- Sprung arm that holds a driven wheel on top of a soccer ball. One a robot, six a year.
- Datum: pivot axis and centreline, arm level.
- Pivot: fixed 6 mm pin between blocks 32 mm apart, which reach from 42 ahead to 20 behind.
- Motor plate: bolts to the left side on a face 22 mm left of centre, by two M4 screws at 70 and 96 mm ahead, at pivot height. Motor and wheel weigh 0.2 kg, 145 mm ahead.
- A fixed plate lies 9 mm below the pivot, from 44 ahead to 21 behind.
- Fixed upright M4 screw, 22 ahead; a 7.2 mm spring under its head presses the arm down from 5 mm above pivot height.
- Travel: up about 12° to a stop; the rest position must be adjustable.
- A frame 60 mm wide inside surrounds the arm from 79 to 100 ahead.
- Shocks of 5 g.

Strength hardly matters: 0.2 kg at 5 g and 145 mm makes 1.4 N m, under 4 MPa at the pivot bore. The holes matter, as they run in two directions, so I mill the arm from 10 mm 6061 plate and ream the pivot in a jig. Ten millimetres leave 2 mm above and below the 6.05 mm bore and 3 mm round the side threads for the motor plate.

The arm is 31.7 mm wide, with 0.15 mm of play to each block. Ahead of the pivot it steps out to 22 mm left, to form the motor plate's face.

The tail is the upper stop. It ends 20 mm behind the pivot, and at 11.8° its lower corner has sunk 20 sin 11.8° + 5 cos 11.8° = 9 mm, onto the fixed plate. A threaded M4 hole 38 mm ahead takes a set screw that adjusts the rest position. The spring's screw passes a 9 × 4.5 mm slot, long enough for the arm to tilt round it. The slot leaves the screw 0.25 mm at each side, and this sets the arm's width: with 0.15 mm of play the arm meets a block before it can rub on the screw. An arm 31 mm wide would have 0.5 mm of play, and rub on the screw first.

CAD program (build123d, mm):

```python
"""Dribbler arm."""

from build123d import *

PITCH = {3: 0.5, 4: 0.7, 5: 0.8, 6: 1, 8: 1.25}  # ISO metric coarse
ARM_W, ARM_T, ARM_NOSE, ARM_TAIL, ARM_PAD_Y, ARM_PAD_END, ARM_BORE = 31.7, 10, -104, 20, -22, -58, 6.05
ARM_SPRING_X, ARM_SLOT, ARM_STOP_X, ARM_SCREWS, ARM_TAP = -22, (9, 4.5), -38, (-96, -70), 10
TO_LEFT = Rot(90, 0, 0)


def peg(d, z0, z1, mode=Mode.ADD):
    with Locations((0, 0, (z0 + z1) / 2)):
        Cylinder(d / 2, abs(z1 - z0), mode=mode)


def hole(d, z0, z1):
    peg(d, z0, z1, Mode.SUBTRACT)


def drilled(d, depth):
    """A blind hole down from z = 0, with the drill's point."""
    hole(d, 0, -depth)
    with Locations((0, 0, -depth)):
        Cone(0, d / 2, 0.3 * d, align=(Align.CENTER, Align.CENTER, Align.MAX), mode=Mode.SUBTRACT)


def tapped(d, depth):
    """A blind thread down from z = 0, over its core hole."""
    hole(d, 0, -depth)
    drilled(d - PITCH[d], depth + 2 * PITCH[d])


def holes(points, d):
    with Locations(*points):
        Circle(d / 2, mode=Mode.SUBTRACT)


step = ARM_PAD_END - ARM_PAD_Y - ARM_W / 2
with BuildPart() as arm:
    with BuildSketch(Plane.XY.offset(-ARM_T / 2)) as outline:
        Polygon((ARM_NOSE, ARM_PAD_Y), (ARM_PAD_END, ARM_PAD_Y), (step + 4, -ARM_W / 2), (ARM_TAIL, -ARM_W / 2), (ARM_TAIL, ARM_W / 2), (ARM_NOSE, ARM_W / 2), align=None)
        fillet(outline.vertices().sort_by_distance((step + 4, -ARM_W / 2, 0))[0], 6)
        with Locations((ARM_SPRING_X, 0)):
            SlotOverall(*ARM_SLOT, mode=Mode.SUBTRACT)
        holes([(ARM_STOP_X, 0)], 4)
    extrude(amount=ARM_T)
    with Locations(TO_LEFT):
        Hole(ARM_BORE / 2)
    with Locations(*[Pos(x, ARM_PAD_Y) * TO_LEFT for x in ARM_SCREWS]):
        tapped(4, ARM_TAP)

result = arm.part
```
